- Last gear of a walking toy: it turns two cranks, one at each end of its axle, at 55 rpm.
- z runs along the axle from the robot's middle.
- Driven 31:8 by a pinion of 8 teeth, module 0.5, 20°, profile shift 0.4, 9.95 mm away, z −7.2 to −4.4.
- Bearings: a straight 3.1 mm bore, z −9 to −7; a tapered one, z 4.5 to 7.
- Another gear runs loose on the axle, z −4.6 to −0.1. Its bore and the tapered bearing lie on one cone: 2.99 mm at z −4.6, narrowing 0.5° a side.
- Cranks push on from 9.3 to 13 mm either side of the middle, in sockets for a 2.3 mm hexagon.
- Worst load: 6.4 mN m stalled, with 35 N mm of bending where a crank begins.
- 100,000 a year, running dry or with a trace of oil.

A separate wheel would have to be fixed to its axle against 6.4 mN m within a couple of millimetres. I mould both as one piece in acetal, which also runs well in plastic bearings.

The wheel has 31 teeth and is 1.8 mm wide. The tooth load is 6.4 / 7.75 = 0.8 N, and the root stress about 0.8 / (1.8 × 0.5 × 0.35) = 2.5 MPa. Low collars on both faces leave 0.1 mm to each neighbour, so only small rings rub.

The long end is round and follows the cone of the bores. That taper is also the draft with which it leaves the mould. The short journal is a straight 3 mm.

Both ends become a 2.3 mm hexagon with its corners turned to 2.6 mm. This is the weakest place: 35 N mm over a section modulus of 1.29 mm³ makes 27 MPa, well below acetal's 60 or so.

CAD program (FreeCAD, mm):

```python
"""Output wheel. The last wheel and the axle are one moulding: it runs in frame and bracket, carries the second wheel, and ends in a hexagon for each crank."""

import math
import FreeCAD as App
import Part
from FreeCAD import Vector

RIB_DRAFT = 0.5
LEAD_IN = 0.3
MODULE, PRESSURE_ANGLE = 0.5, 20
BACKLASH = 0.12
WHEEL_ADDENDUM, DEDENDUM = 1.15, 1.5  # in modules: deep teeth stay in mesh, and off the roots, through the bearings' play
WHEEL_TEETH = 31
AXLE_AF, AXLE_L, AXLE_ROUND_END = 2.3, 26, 9.1  # the output wheel's axle: round in the middle, a hexagon at each end
FRAME_JOURNAL_D, AXLE_D, AXLE_CORNERS_D = 3, 2.9, 2.6  # in the frame; at the root of its long end, which tapers as the bores on it do; over the hexagons
THRUST = 0.1
COLLAR_HIGH, COLLAR_WIDE = 0.2, 0.8  # the collars that rub on the neighbours
OUTPUT_WHEEL = (-6.7, -4.9)


def polar(radius, angle, z=0):
    return Vector(radius * math.cos(math.radians(angle)), radius * math.sin(math.radians(angle)), z)


def narrowed(d, length, draft):
    return d - 2 * abs(length) * math.tan(math.radians(draft))


def cylinder(d, z0, z1):
    return Part.makeCylinder(d / 2, z1 - z0, Vector(0, 0, z0))


def hexagon(across_flats, z):
    radius = across_flats / 2 / math.cos(math.radians(30))
    corners = [polar(radius, 60 * k, z) for k in range(6)]
    return Part.Face(Part.makePolygon(corners + corners[:1]))


def gear_outline(teeth, thinning, z):
    """Involute teeth, with one centred on +x."""
    alpha, pitch = math.radians(PRESSURE_ANGLE), MODULE * teeth / 2
    base, root = pitch * math.cos(alpha), pitch - MODULE * DEDENDUM
    tip = pitch + MODULE * WHEEL_ADDENDUM
    thick = MODULE * math.pi / 2 - thinning

    def half_angle(radius):
        roll = math.acos(min(base / radius, 1))
        return math.degrees(thick / (2 * pitch) + math.tan(alpha) - alpha - math.tan(roll) + roll)

    radii = [base, (base + tip) / 2, tip]
    edges = []
    for k in range(teeth):
        at, following = 360 * k / teeth, 360 * (k + 1) / teeth
        up, down = [[polar(r, at + way * half_angle(r), z) for r in radii] for way in (-1, 1)]
        gap = [polar(root, at + half_angle(root), z), polar(root, (at + following) / 2, z), polar(root, following - half_angle(root), z)]
        edges += [
            Part.Arc(*up).toShape(),
            Part.Arc(up[-1], polar(tip, at, z), down[-1]).toShape(),
            Part.Arc(*down[::-1]).toShape(),
            Part.LineSegment(down[0], gap[0]).toShape(),
            Part.Arc(*gap).toShape(),
            Part.LineSegment(gap[-1], polar(base, following - half_angle(base), z)).toShape(),
        ]
    return Part.Face(Part.Wire(edges))


front, back = OUTPUT_WHEEL

# the hexagons, with their corners rounded and a lead-in at each end
axle = hexagon(AXLE_AF, -AXLE_L / 2).extrude(Vector(0, 0, AXLE_L))
corners = cylinder(AXLE_CORNERS_D, -AXLE_L / 2, AXLE_L / 2)
corners = corners.makeChamfer(LEAD_IN, [e for e in corners.Edges if isinstance(e.Curve, Part.Circle)])
corners = corners.rotated(Vector(0, 0, 0), Vector(0, 0, 1), 30)  # the seam faces a flat
axle = axle.common(corners)

# the journal in the frame
journal = cylinder(FRAME_JOURNAL_D, -AXLE_ROUND_END, front)
journal = journal.makeChamfer(THRUST, [e for e in journal.Edges if e.BoundBox.ZMax < -AXLE_ROUND_END + 0.01])

# the long end
long_end = AXLE_ROUND_END - back
post = Part.makeCone(AXLE_D / 2, narrowed(AXLE_D, long_end, RIB_DRAFT) / 2, long_end, Vector(0, 0, back))

gear = gear_outline(WHEEL_TEETH, BACKLASH, front).extrude(Vector(0, 0, back - front))
front_collar = cylinder(FRAME_JOURNAL_D + 2 * COLLAR_WIDE + 2 * LEAD_IN, front - COLLAR_HIGH, front)
back_collar = cylinder(AXLE_D + 2 * COLLAR_WIDE, back, back + COLLAR_HIGH)

result = gear.multiFuse([axle, journal, post, front_collar, back_collar]).removeSplitter()
Part.show(result)
```
